The lower half of a chain case needs a removable front, 80 a year, that keeps mud out and bares chain and motor screws for service. The case is a 3 mm steel wall standing 30 mm off a web. Datum: the centre of the case's round foot, radius 43 mm, and the wall's front edge. The sides run straight up to 107 mm, then turn outward by 28 degrees at 40 mm radius. A fixed upper cover begins at 152.3 mm. Chain and pinion screw stand up to 8.4 mm proud of the edge. The drive wheel turns 14 mm in front of it, from 111 mm upward, and stays on while the lid comes off; the way down is free. The web can be reached from behind, and has 5.5 mm holes 59 mm to each side at 130 mm, and on the centre line at -55 mm.

With the wheel in front, no screwdriver reaches the lid's upper end from outside, so it is screwed from behind the web. Three 13 mm posts run 30 mm back beside the wall and carry melted-in M5 inserts. That shape, with ears and a hollow shell in one piece, suits powder-printed PA12 and needs no mould.

The shell is 12 mm deep with a 2.5 mm wall. Inside, 9.5 mm remain, 1.1 mm more than the pinion screw needs, and outside 2 mm to the wheel. These gaps are small, so the fit is to be checked on the first chair. The outer edge is rounded to 10 mm.

The top is open and ends 0.6 mm below the upper cover. With the screws out, the lid slides straight down from behind the wheel, the pinion passing out through the open top.

The model, in FreeCAD:

```python
"""Chain lid. y points up, and the centre of the case's round foot lies at y = 333; z points outward from the wall's front edge."""

import math
import FreeCAD as App
import Part
from FreeCAD import Vector

DRIVE_Z = 600
RIB_R = 43
RIB_Z = 333
RIB_KNEE_Z = 450
RIB_TOP_R = 108
RIB_H = 30
RIB_KNEE_R = 40
COVER_H, COVER_EDGE, COVER_WALL, COVER_EAR = 12, 10, 2.5, 4
COVER_SEAM_Z, COVER_SEAM, COVER_POST_R, LID_INSERT = 485, 0.6, 6.5, (6, 9.5)  # the seam lies behind the drive wheel
CHAIN_LID_SCREWS = [(-59, 463), (59, 463), (0, 278)]


def sin(degrees):
    return math.sin(math.radians(degrees))


def cos(degrees):
    return math.cos(math.radians(degrees))


def tan(degrees):
    return math.tan(math.radians(degrees))


def rim_point(circle, angle):
    return Vector(circle[0] + circle[2] * cos(angle), circle[1] + circle[2] * sin(angle), 0)


def line(a, b):
    return Part.LineSegment(a, b).toShape()


def arc(a, b, c):
    return Part.Arc(a, b, c).toShape()


def band(a, b, r):
    """The face inside a band round two circles of radius r."""
    along = (b - a).normalize() * r
    side = Vector(-along.y, along.x, 0)
    return Part.Face(Part.Wire([
        line(a - side, b - side),
        arc(b - side, b + along, b + side),
        line(b + side, a + side),
        arc(a + side, a - along, a - side),
    ]))


RIB_FLARE = math.degrees(math.asin(RIB_TOP_R / math.hypot(RIB_R, DRIVE_Z - RIB_KNEE_Z)) - math.atan2(RIB_R, DRIVE_Z - RIB_KNEE_Z))


def rib_outline(inset=0):
    """The chain case seen from the side: parallel below the drive wheel, flared behind it."""
    low, top = (0, RIB_Z, RIB_R - inset), (0, DRIVE_Z, RIB_TOP_R - inset)
    knee = (RIB_R + RIB_KNEE_R, RIB_KNEE_Z - RIB_KNEE_R * tan(RIB_FLARE / 2), RIB_KNEE_R + inset)
    right = [rim_point(low, 0)] + [rim_point(knee, 180 - RIB_FLARE * f) for f in (0, 0.5, 1)] + [rim_point(top, -RIB_FLARE)]
    left = [Vector(-p.x, p.y, 0) for p in right]
    return Part.Face(Part.Wire([
        line(right[0], right[1]),
        arc(right[1], right[2], right[3]),
        line(right[3], right[4]),
        arc(right[4], rim_point(top, 90), left[4]),
        line(left[4], left[3]),
        arc(left[3], left[2], left[1]),
        line(left[1], left[0]),
        arc(left[0], rim_point(low, 270), right[0]),
    ]))


def rounded_case(inset, height, radius):
    """The outline raised to a height, with its upper rim rounded."""
    case = rib_outline(inset).extrude(Vector(0, 0, height))
    return case.makeFillet(radius, [e for e in case.Edges if e.CenterOfMass.z > height - 0.001])


def chain_shell(screws):
    """The outer face of the chain case below its seam, with an ear and a post for each screw."""
    shell = rounded_case(0, COVER_H, COVER_EDGE)
    ears = [band(Vector(x, z, 0), Vector(x / 2, max(z, RIB_Z), 0), COVER_POST_R).extrude(Vector(0, 0, COVER_EAR))
            for x, z in screws]
    shell = shell.multiFuse(ears).removeSplitter()
    posts = [Part.makeCylinder(COVER_POST_R, RIB_H, Vector(x, z, -RIB_H)) for x, z in screws]
    shell = shell.multiFuse(posts).removeSplitter()
    room = rounded_case(COVER_WALL, COVER_H - COVER_WALL, COVER_EDGE - COVER_WALL)
    shell = shell.cut(room).removeSplitter()
    above = Part.makeBox(400, 400, 100, Vector(-200, COVER_SEAM_Z - COVER_SEAM / 2, -50))
    return shell.cut(above)


def make_chain_lid():
    """Screwed from inside the web, it slides down from behind the drive wheel and bares the chain's link and the motor's screws."""
    lid = chain_shell(CHAIN_LID_SCREWS)
    for x, z in CHAIN_LID_SCREWS:
        lid = lid.cut(Part.makeCylinder(LID_INSERT[0] / 2, LID_INSERT[1] + 2, Vector(x, z, -RIB_H)))
    return lid.removeSplitter()


result = make_chain_lid()
Part.show(result)
```
